Under a buggy's circuit board hang two plastic battery holders. The cells' spring pushes on their end walls all the time, and the plastic would slowly give. This part backs each end wall from outside.

Datum: board's top face, middle of the slot; mm.

- Board: 1.6 thick, slot 11.8 x 1.9 with round ends and solder lands on both faces. The board's edge is 3.7 outward.
- The part enters from above once the holder is in place.
- Holder's end face: 0.8 inward of the slot's middle, 17.2 wide. A round recess for a rivet, 8.4 across, is centred 9.8 below the datum.
- Push: up to 8.4 N, on an axis 10.55 below the datum.
- The floor is 17 below the datum at the lowest end.
- Needed: 80,000 a year.

The push never stops, so the part must not creep as the holder's plastic would. FR4 circuit board, 1.6 mm thick and routed, is stiff enough and, where it carries copper, solders to the board on both faces. Bare FR4 takes no solder, so the tab has a copper land on its outer face, 7 mm wide, from 2 mm above the board to 2 mm below it. The land is 0.035 mm thick, and with it the tab still passes easily through the 1.9 mm slot.

The blade is 10 mm wide, more than the 8.4 mm recess, so it bears on the wall at both sides and above the rivet. It reaches 10.4 mm below the board's top face, almost to the line of the push, and stays well off the floor.

Taking the whole 8.4 N at its tip, 8.8 mm below the board, the bending stress is 8.4 x 8.8 / 4.27 = 17 MPa, which is low for FR4.

A head 13 mm wide and 2.5 mm high stops the tab at the right depth when it is dropped in. Reliefs beside the blade let the head sit flat, and 0.5 mm chamfers at the tip help it into the slot.

CAD program (build123d, mm):

```python
"""End tab. y points up from the board's top face, and z outward from the holder's end face; the slot's middle is at z = 0.8."""

from build123d import *

PCB_T = 1.6
TAB_HEAD_L, TAB_HEAD_H, TAB_L, TAB_DROP = 13, 2.5, 10, 10.4
LAND_W, LAND_REACH, LAND_T = 7, 2, 0.035  # the land reaches this far above and below the board


def tee(length, height, radius, tongue_l, tongue_h):
    """An upright plate whose shoulders stand on y = 0, with a tongue below them. The router's relief lets the shoulders seat."""
    with BuildSketch(mode=Mode.PRIVATE) as plan:
        Rectangle(length, height, align=(Align.CENTER, Align.MIN))
        fillet(plan.vertices().group_by(Axis.Y)[-1], radius)
        Rectangle(tongue_l, tongue_h, align=(Align.CENTER, Align.MAX))
        chamfer(plan.vertices().group_by(Axis.Y)[0], 0.5)
        with GridLocations(tongue_l + 1, 0, 2, 1):
            Circle(0.5, mode=Mode.SUBTRACT)
    return plan.sketch


with BuildPart() as tab:
    extrude(tee(TAB_HEAD_L, TAB_HEAD_H, 0.8, TAB_L, TAB_DROP), PCB_T)
    with Locations((0, LAND_REACH, PCB_T)):  # the copper land that takes the solder, free of solder mask
        Box(LAND_W, PCB_T + 2 * LAND_REACH, LAND_T, align=(Align.CENTER, Align.MAX, Align.MIN))

result = tab.part
```
